The deck is the horizontal plate that ties an inspection ROV's frame together in sea water; 370 N of foam lift pulls up on it. Measured as x aft from mid-length and y to starboard from the centreline, side plates stand at y ±393.7 with M6 screws at x ±101.6, ±304.8 and ±508; 19 mm inner plates centred on y ±135 take M6 screws at x −473, −302 and −158, and a camera swings between them ahead of x −180; two 188 mm ducts, their tops tilted 12° inboard, pass through at (18, ±264), where their mouths slope with them, so that the inboard lip stays just under the deck; thruster mounts take M6 screws at (−241, ±312), (−202, ±339), (356, ±309) and (317, ±336). A tether post pulls up to 1.1 kN on each M8 bolt at (448 and 508, ±80), a lifting yoke has M8 bolts at (167, ±131), M8 foam studs stand at (−401 and −175, ±232) and at x 190, 314 and 438 on y 0 and ±249, with one more at (71, 0), and 20 decks are needed a year. M6 screws from above also hold the truss at (148, ±14), two plates that carry the electronics box at x 23, 68 and 113 on y ±132.5, the stays at (−499, ±156 and ±176) and a lamp at (−515, 321). M6 screws from below hold a sonar and a beacon at (−294 and −246, ±262), and M5 screws the floats' latches at (−536 and 525, ±232). Leads need 21 mm ways at (−270, ±262), 27 mm ways at (188, ±193) and a 45 × 21 mm slot at (109, 161), and their clips take M4 screws in the underside.

The deck has to join many pieces without adding weight in water. Polypropylene is lighter than the sea and does not corrode, and at 20 a year a routed plate needs only a drilling jig. It is 1,086 × 787.4 mm and 19.05 mm thick.

A bay 289 mm wide runs from the bow to x −132, which leaves the camera free. Each duct gets a round well of 214 mm, at least 10 mm clear of it. That leaves a bridge of only 18.7 mm beside the side plate.

Screws from the side plates and inner plates enter the edge. Threads there would strip, so each meets a barrel nut in a 20.55 mm cross hole, 25 mm in. Screws from above are countersunk, so that foam can lie flat. The tether and yoke bolts pass right through and can be spread by washers. The foam studs share a light load, so M8 threads in the plate are enough for them.

CAD program (FreeCAD, mm):

```python
"""Deck. z points up, and its zero lies 385 mm below the plate's mid-plane."""

import math
import FreeCAD as App
import Part
from FreeCAD import Vector

PLATE = 19.05
TOOL_R = 7
HALF_W = 393.7
DECK_Z, DECK_HALF_L, DECK_PITCH, BAY_END = 385, 543, 203.2, -132
DECK_LOW, DECK_TOP = DECK_Z - PLATE / 2, DECK_Z + PLATE / 2
MAIN_X = 148
INNER_Y = 135
INNER_IN, INNER_OUT = INNER_Y - PLATE / 2, INNER_Y + PLATE / 2
INNER_DECK_X = (-473, -302, -158)
TRUSS_SCREW_Y = 14
BARREL_HOLE = 20.55
BARREL_EDGE = 25
POST_X = 478
POST_SCREWS = (60, 160)
TETHER_D, TETHER_CLIP_X, WAY_D, LEAD_WAY, RISER_SLOT = 14, 400, 21, (188, 193, 27), (109, 161, 45)  # the deck's ways take a plug each: x, y and the hole's diameter or the slot's length
YOKE_X = MAIN_X + PLATE
YOKE_HALF = 146
YOKE_LEG = 30
HANGER_X = 68
HANGER_PITCH = 45
ANGLE_SCREW = 19
ANGLE_PITCH = 20
STAY_HEAD = (-480, 166)
NOSE_X = -541
TAIL_X = 530
LATCH_Y = 232
LATCH_SCREW = 5
FORE_STUDS = ((-401, 232), (-175, 232))
AFT_STUDS = tuple((x, y) for x in (190, 314, 438) for y in (-249, 0, 249))
KNOB_X = 71
SONAR_X = -270
SONAR_Y = 262
SONAR_SCREW = 24
VECTOR = 35
FORE_INLET, AFT_INLET, VERTICAL_INLET, WELL_Y, WELL_D = (-274, 289), (389, 286), (18, 262, 392), 268, 214
MOUNT_SCREWS = (40, 88)
DECK_LAMP = (-515, 321)
BOX_HALF = 123
STERN_SOCKETS = {"aft port": -85, "camera": -50, "cradle lamp": -18, "tether": 18, "laser": 52, "aft starboard": 85}
BOW_LANES = {"camera": -88, "cradle lamp": -54, "laser": 54}
LEAD_D = 9.5
THIN_D = 6
FORE_LANE = 151
AFT_LANE = 320
CLIPS = {"Cable clip": (THIN_D, 12, 9), "Thruster cable clip": (LEAD_D, 12, 18), "Tether clip": (TETHER_D, 15, 10.5)}
CLIP_REACH = CLIPS["Cable clip"][1]
SIDE_LANES, SIDE_CLIP_X, CROSS_LANE, CROSS_CLIP_Y = (165, 205), -220, -340, 270  # clips keep the leads out of the fore thrusters
PITCH = {2: 0.4, 3: 0.5, 4: 0.7, 5: 0.8, 6: 1, 8: 1.25, 12: 1.5, 16: 1.5}
CLEAR = {2: 2.4, 3: 3.4, 4: 4.5, 5: 5.5, 6: 6.6, 8: 9}
SIDES = (-1, 1)
UP, DOWN = Vector(0, 0, 1), Vector(0, 0, -1)


def sind(angle):
    return math.sin(math.radians(angle))


def cosd(angle):
    return math.cos(math.radians(angle))


def corners_of(length, width, at=(0, 0)):
    return [(at[0] + i * length / 2, at[1] + j * width / 2) for i in SIDES for j in SIDES]


# A place is a point on a face and the direction out of that face.
def top(spots):
    return [(Vector(x, y, DECK_TOP), UP) for x, y in spots]


def underside(spots):
    return [(Vector(x, y, DECK_LOW), DOWN) for x, y in spots]


def drilled(part, places, d, depth, start=0):
    return part.cut([Part.makeCylinder(d / 2, depth, point - out * start, out * -1) for point, out in places])


def countersunk(part, places, m, depth):
    """For ISO 10642."""
    part = drilled(part, places, CLEAR[m], depth)
    return part.cut([Part.makeCone(1.12 * m, m / 2, 0.62 * m, point, out * -1) for point, out in places])


def tapped(part, places, m, depth):
    """A blind thread, drilled two pitches deeper."""
    part = drilled(part, places, m, depth)
    return drilled(part, places, round(m - PITCH[m] + 0.01, 1), depth + 2 * PITCH[m])


def barrel_seats(part, places, grip=PLATE, edge=BARREL_EDGE):
    """A screw's hole in the plate's edge, and the cross hole for its barrel nut."""
    part = drilled(part, places, CLEAR[6], edge + 17, grip)
    return part.cut([Part.makeCylinder(BARREL_HOLE / 2, 2 * PLATE, point - out * (grip + edge) - UP * PLATE) for point, out in places])


def deck_screws(k):
    return [(Vector(DECK_PITCH * (n - 2.5), k * (HALF_W + PLATE), DECK_Z), Vector(0, k, 0)) for n in range(6)]


def head_angle_screws(k):
    return [(STAY_HEAD[0] - ANGLE_SCREW, k * STAY_HEAD[1] + n * ANGLE_PITCH / 2) for n in SIDES]


def inner_deck_screws(k):
    return [(Vector(x, k * INNER_IN, DECK_Z), Vector(0, -k, 0)) for x in INNER_DECK_X]


def hanger_screws(k):
    return [(HANGER_X + n * HANGER_PITCH, k * (BOX_HALF + PLATE / 2)) for n in (-1, 0, 1)]


def mount_screws(kind, k):
    (x, y), way = (FORE_INLET, 1) if kind == "fore" else (AFT_INLET, -1)
    return [(x + way * z * cosd(VECTOR), k * (y + z * sind(VECTOR))) for z in MOUNT_SCREWS]


def sonar_screws(k):
    return [(SONAR_X + n * SONAR_SCREW, k * SONAR_Y) for n in SIDES]


APEX_SCREWS = [(MAIN_X, k * TRUSS_SCREW_Y) for k in SIDES]
YOKE_FEET = [(YOKE_X, k * (YOKE_HALF - YOKE_LEG / 2)) for k in SIDES]
DECK_STUDS = [*[(x, k * y) for x, y in FORE_STUDS for k in SIDES], *AFT_STUDS]
POST_BOLTS = corners_of(*POST_SCREWS, (POST_X, 0))
TETHER_CLIP = (TETHER_CLIP_X, STERN_SOCKETS["tether"] - CLIPS["Tether clip"][1])
DECK_CLIPS = [(x, BOW_LANES[name] - k * CLIP_REACH) for name, k in (("camera", 1), ("cradle lamp", -1), ("laser", 1)) for x in (-40, 210)]
DECK_CLIPS += [(SIDE_CLIP_X, k * (y + CLIP_REACH)) for k in SIDES for y in SIDE_LANES]
DECK_CLIPS += [(CROSS_LANE - CLIP_REACH, k * CROSS_CLIP_Y) for k in SIDES]
THRUSTER_CLIPS = [*[(x, k * (FORE_LANE + CLIP_REACH)) for k in SIDES for x in (-80, 72)], *[(AFT_LANE - CLIP_REACH, k * 180) for k in SIDES]]


def make_slot(x, y, length, width):
    r = width / 2
    reach = length / 2 - r
    a, b = Vector(x - reach, y - r, DECK_LOW), Vector(x + reach, y - r, DECK_LOW)
    c, d = Vector(x + reach, y + r, DECK_LOW), Vector(x - reach, y + r, DECK_LOW)
    wire = Part.Wire([
        Part.LineSegment(a, b).toShape(),
        Part.Arc(b, Vector(x + reach + r, y, DECK_LOW), c).toShape(),
        Part.LineSegment(c, d).toShape(),
        Part.Arc(d, Vector(x - reach - r, y, DECK_LOW), a).toShape(),
    ])
    return Part.Face(wire).extrude(Vector(0, 0, PLATE))


def make_deck():
    half = [(DECK_HALF_L, HALF_W), (-DECK_HALF_L, HALF_W), (-DECK_HALF_L, INNER_OUT), (BAY_END, INNER_OUT)]
    points = [Vector(x, y, DECK_LOW) for x, y in half + [(x, -y) for x, y in reversed(half)]]
    deck = Part.Face(Part.makePolygon(points + points[:1])).extrude(Vector(0, 0, PLATE))
    # the upright edges at the bay's mouth and at its end
    for x, radius in ((-DECK_HALF_L, 25), (BAY_END, TOOL_R)):
        corners = [e for e in deck.Edges if abs(e.CenterOfMass.x - x) < 0.01 and abs(abs(e.CenterOfMass.y) - INNER_OUT) < 0.01]
        deck = deck.makeFillet(radius, corners)

    deck = drilled(deck, top([(VERTICAL_INLET[0], k * WELL_Y) for k in SIDES]), WELL_D, PLATE)
    # cable ways
    deck = drilled(deck, top([(LEAD_WAY[0], k * LEAD_WAY[1]) for k in SIDES]), LEAD_WAY[2], PLATE)
    deck = deck.cut(make_slot(*RISER_SLOT, WAY_D))
    for k in SIDES:
        deck = barrel_seats(deck, deck_screws(k) + inner_deck_screws(k))
        deck = countersunk(deck, top(head_angle_screws(k) + hanger_screws(k) + mount_screws("fore", k) + mount_screws("aft", k)), 6, PLATE)
        deck = drilled(deck, top(sonar_screws(k)), CLEAR[6], PLATE)
        deck = drilled(deck, top([(NOSE_X + LATCH_SCREW, k * LATCH_Y), (TAIL_X - LATCH_SCREW, k * LATCH_Y)]), CLEAR[5], PLATE)
    deck = countersunk(deck, top(APEX_SCREWS + [DECK_LAMP]), 6, PLATE)
    deck = drilled(deck, top(POST_BOLTS + YOKE_FEET), CLEAR[8], PLATE)
    deck = drilled(deck, top(DECK_STUDS + [(KNOB_X, 0)]), 8, PLATE)  # M8
    deck = tapped(deck, underside(DECK_CLIPS + THRUSTER_CLIPS + [TETHER_CLIP]), 4, 15)
    deck = drilled(deck, top([(SONAR_X, k * SONAR_Y) for k in SIDES]), WAY_D, PLATE)
    return deck.removeSplitter()


result = make_deck()
Part.show(result)
```
